In the slip clutch of a chainsaw drive, a disc spring squeezes a gear between two bronze friction discs. We need the pressure plate between the spring and one of those discs. It must turn with the shaft, so that drag never reaches the nut behind the spring and unscrews it.

From the shaft's centre: the shaft is 19.96 mm in diameter, with a slot 4 mm wide along one side whose flat floor is 8 mm out. The bronze disc measures 20.2 × 40 × 0.5 mm. The spring presses with 2,620 N, bearing on its outer edge at 40 mm diameter. All this lies in a 62 mm recess in the gear.

The clutch slips at 6 N m, half of it through this plate. It runs in grease at up to 5,333 rpm. One a year.

Bronze rubs on one face and a spring's edge digs into the other, so the plate has to be hard and flat. Wear steel of 450 HB comes that way as strip, and laser cutting needs no heat treatment afterwards that could warp it.

It is 2 mm thick and 42 mm across, so the spring's 40 mm edge and the whole bronze disc bear on it, with 10 mm to spare round it in the recess. The bore is 20.2 mm, free to slide on the shaft as the discs wear.

One tab, 3.8 mm wide, reaches in to 8.2 mm from the centre and rides in the shaft's slot with 0.2 mm of play. It carries 3 N m, or about 330 N at 9 mm radius. The slot's walls end 9.78 mm out, where the shaft curves away, so on 1.58 × 2 mm of contact that is some 105 MPa, small for this steel. A single tab can therefore hold the plate, and the nut feels no drag.

CAD program (CadQuery, mm):

```python
"""Clutch washer."""

import cadquery as cq

CLUTCH_HOLE = 20.2
CLUTCH_WASHER_D = 42
CLUTCH_WASHER_T = 2
TAB_SEAT = (4, 15)
TAB_SEAT_FLOOR = 8

washer = (
    cq.Workplane("XY")
    .circle(CLUTCH_WASHER_D / 2)
    .circle(CLUTCH_HOLE / 2)
    .extrude(CLUTCH_WASHER_T)
)
tab = (
    cq.Workplane("XY")
    .box(TAB_SEAT[0], TAB_SEAT[0] - 0.2, CLUTCH_WASHER_T, centered=(False, True, False))
    .translate((TAB_SEAT_FLOOR + 0.2, 0, 0))
)

result = washer.union(tab)
```
